- Middle shaft of a two-stage gearbox in a powered hand. It carries the first stage's wheel and drives the second stage's.
- Datum: the joint between housing and cover, positive toward the cover.
- Bushes of 3 mm bore: one from −11.2 to −7.2, the other from 0 to 4. Their flange faces limit end float.
- Wheel carried: phenolic laminate, 3.5 mm bore, 3 mm wide, left-hand helix. Its mating pinion covers −3.35 to −0.15.
- Wheel driven: 37 teeth, module 0.4, right-hand helix of 16.26°, profile shift −0.3, from −6.6 to −3.6, on 10 mm centres. The stage's ratio is 37 to 11.
- Torque up to 47 mN m, in both directions.
- Greased, in a closed case. 400 a year.

A separate pinion would have only 0.4 mm of wall between its root circle and a 3 mm bore, so pinion and shaft are one piece. It is turned from 42CrMo4 and then hobbed.

The 11 teeth run from −7.05 to −3.15, which overlaps the driven wheel at both ends. A profile shift of +0.3 matches the wheel's −0.3 and thickens the small teeth at their root. They carry 47 / 2.29 = 21 N. Beside them the shaft is thinner than the 3.8 mm root circle, so the hob runs out freely.

The teeth are left-handed, as the driven wheel requires. The carried wheel has the same hand, so the two axial thrusts oppose each other.

That wheel sits from −3.15 to −0.15 on a knurled seat of 3.58 mm in its 3.5 mm bore, because a smooth press fit in laminate would creep. The journals are 2.97 mm, and 0.15 mm of float remains at each end.

The model, in build123d:

```python
"""Layshaft."""

import math
from build123d import *

KNURL = 0.08
RUN = 0.03
GEAR_CENTRES = 10
MODULE, PINION_TEETH, WHEEL_TEETH, SHIFT, BACKLASH = 0.4, 11, 37, 0.3, 0.04
HELIX = math.degrees(math.acos(MODULE * (PINION_TEETH + WHEEL_TEETH) / 2 / GEAR_CENTRES))
COVER_T = 4
SECOND_DEPTH = 7.2
JOURNAL = 3
FIRST_SEAT = 3.5
WHEEL_W = 3
END_PLAY = 0.15
GEAR_BUSH = (3, 6, 4)


def polar(radius, angle, centre=(0, 0)):
    return centre[0] + radius * math.cos(math.radians(angle)), centre[1] + radius * math.sin(math.radians(angle))


def half_section(corners):
    """Half the section of a turned piece. A corner is (diameter, z), and may add a chamfer or, negative, a radius."""
    with BuildSketch() as section:
        Polygon([(d / 2, z) for d, z, *_ in corners], align=None)
        for d, z, size in (c for c in corners if len(c) > 2):
            corner = section.vertices().sort_by_distance((d / 2, z, 0))[0]
            chamfer(corner, size) if size > 0 else fillet(corner, -size)
    return section.sketch


def turn(corners, mode=Mode.ADD):
    revolve(Plane.XZ * half_section(corners), Axis.Z, mode=mode)


def tip_diameter(teeth, shift):
    return MODULE * (teeth / math.cos(math.radians(HELIX)) + 2 + 2 * shift)


def helix_lead(teeth):
    return math.pi * MODULE * teeth / math.sin(math.radians(HELIX))


def helical_teeth(teeth, shift, z0, z1, hand):
    """Involute teeth from z0 to z1; half way along, one points to +x."""
    pitch_r = MODULE * teeth / math.cos(math.radians(HELIX)) / 2
    pressure = math.atan(math.tan(math.radians(20)) / math.cos(math.radians(HELIX)))
    base_r, tip_r, root_r = pitch_r * math.cos(pressure), tip_diameter(teeth, shift) / 2, pitch_r - MODULE * (1.25 - shift)
    involute = lambda r: math.tan(a := math.acos(min(base_r / r, 1))) - a
    half = lambda r: math.degrees((math.pi / 2 + 2 * shift * math.tan(math.radians(20))) / teeth - BACKLASH / pitch_r / 2 + involute(pitch_r) - involute(r))
    radii, twist = [root_r + (tip_r - root_r) * k / 4 for k in range(5)], hand * 360 * (z1 - z0) / helix_lead(teeth)
    with BuildSketch(Plane.XY.offset(z0)) as section:
        with BuildLine():
            for k in range(teeth):
                middle = 360 * k / teeth - twist / 2
                Spline([polar(r, middle - half(r)) for r in radii])
                ThreePointArc([polar(tip_r, middle + side * half(tip_r)) for side in (-1, 0, 1)])
                Spline([polar(r, middle + half(r)) for r in radii[::-1]])
                ThreePointArc([polar(root_r, middle + a) for a in (half(root_r), 180 / teeth, 360 / teeth - half(root_r))])
        make_face()
    return Solid.extrude_linear_with_rotation(section.sketch.face(), (0, 0, z0), (0, 0, z1 - z0), twist)


PINION_D = tip_diameter(PINION_TEETH, SHIFT)
FIRST_WHEEL = (-END_PLAY - WHEEL_W, -END_PLAY)
SECOND_PINION = (-SECOND_DEPTH + END_PLAY, FIRST_WHEEL[0])
LAYSHAFT = [(0, -SECOND_DEPTH - GEAR_BUSH[2]), (JOURNAL - RUN, -SECOND_DEPTH - GEAR_BUSH[2], 0.3), (JOURNAL - RUN, SECOND_PINION[0]), (PINION_D, SECOND_PINION[0]), (PINION_D, SECOND_PINION[1]),
            (FIRST_SEAT + KNURL, SECOND_PINION[1]), (FIRST_SEAT + KNURL, FIRST_WHEEL[1]), (JOURNAL - RUN, FIRST_WHEEL[1]), (JOURNAL - RUN, COVER_T - 0.5, 0.3), (0, COVER_T - 0.5)]  # knurled under the laminate wheel
blank = LAYSHAFT
span = SECOND_PINION
hand = -1

with BuildPart() as shaft:
    turn([(min(d, 3.7), *rest) for d, *rest in blank])
    add(helical_teeth(PINION_TEETH, SHIFT, *span, hand))

result = shaft.part
```
